- Foot of a cabin post on a laser cutting machine. Six posts a side belong to a welded steel frame that is lifted on in one piece and must come off again.
- Datum: the outer face and the top of the sill on which it stands.
- Sill: steel hollow section, 150 mm wide, wall 8, with corners rounded by 16.
- Post: steel hollow section, 80 along the sill and 50 across it, its outer face flush with the sill's.
- Cladding panels close the outer side, so nothing may stand out past the datum. On the inner side the machine bed's wall rises 655 from the sill's inner edge, 100 from the post. Until the panels are on, tools reach into this gap between the posts.
- Load: the whole cabin is estimated at 2,500 kg. If all of it stood on the posts, each would carry 2,500 x 9.81 / 12 = 2.0 kN.
- Indoors, metal dust.
- 1,200 a year.

Panels cover the post's outer face, so the foot can only be screwed down on the post's inner side. It therefore reaches inward only: a plate 80 wide, like the post, and 130 deep from the flush outer edge. It ends 20 short of the sill's inner edge, clear of the 16 mm rounding there.

Two 9 mm holes for M8 screws, 44 apart, lie 100 from the outer face. That is 50 inside the post and 50 from the bed's wall, which leaves room for the weld and a key. The screws go into threads in the sill's 8 mm wall. They only hold the frame in place, as the 2 kN presses the foot onto the sill.

The plate is 10 mm S235, laser-cut with its holes, welded to the post and painted with the frame. A flat outline with two holes needs no machining, which counts at 1,200 a year.

CAD program (build123d, mm):

```python
"""Post foot. The origin is on the underside, in the middle of the post; y points outward, and the sill's outer face is at y = 25."""

from build123d import *

POST_W, POST_D, POST_FOOT_T = 80, 50, 10
POST_SCREWS = [(-22, -75), (22, -75)]
PX = (1, 0, 0)
PY = (0, 1, 0)
UP = (0, 0, 1)
CUT = Mode.SUBTRACT
CLEAR = {3: 3.4, 4: 4.5, 5: 5.5, 6: 6.6, 8: 9, 10: 11, 12: 13.5, 14: 15.5, 16: 17.5, 24: 26}  # ISO 273 medium


def about(middle, size):
    return middle - size / 2, middle + size / 2


def mid(span):
    return (span[0] + span[1]) / 2


def across(axis, at):
    return {"X": Plane.YZ.offset(at), "Y": Plane.XZ.offset(-at), "Z": Plane.XY.offset(at)}[axis]


def push(sketch, axis, span, mode):
    extrude(sketch, amount=max(span) - min(span), dir={"X": PX, "Y": PY, "Z": UP}[axis], mode=mode)


def block(xs, ys, zs, mode=Mode.ADD):
    with Locations((mid(xs), mid(ys), mid(zs))):
        Box(*(abs(b - a) for a, b in (xs, ys, zs)), mode=mode)


def rounds(axis, span, diameter, places=((0, 0),), mode=Mode.ADD):
    with BuildSketch(across(axis, min(span)), mode=Mode.PRIVATE) as section:
        with Locations(*places):
            Circle(diameter / 2)
    push(section.sketch, axis, span, mode)


def holes(axis, span, diameter, places=((0, 0),)):
    rounds(axis, span, diameter, places, CUT)


with BuildPart() as foot:
    block(about(0, POST_W), (-105, POST_D / 2), (0, POST_FOOT_T))
    holes("Z", (0, POST_FOOT_T), CLEAR[8], POST_SCREWS)

result = foot.part
```
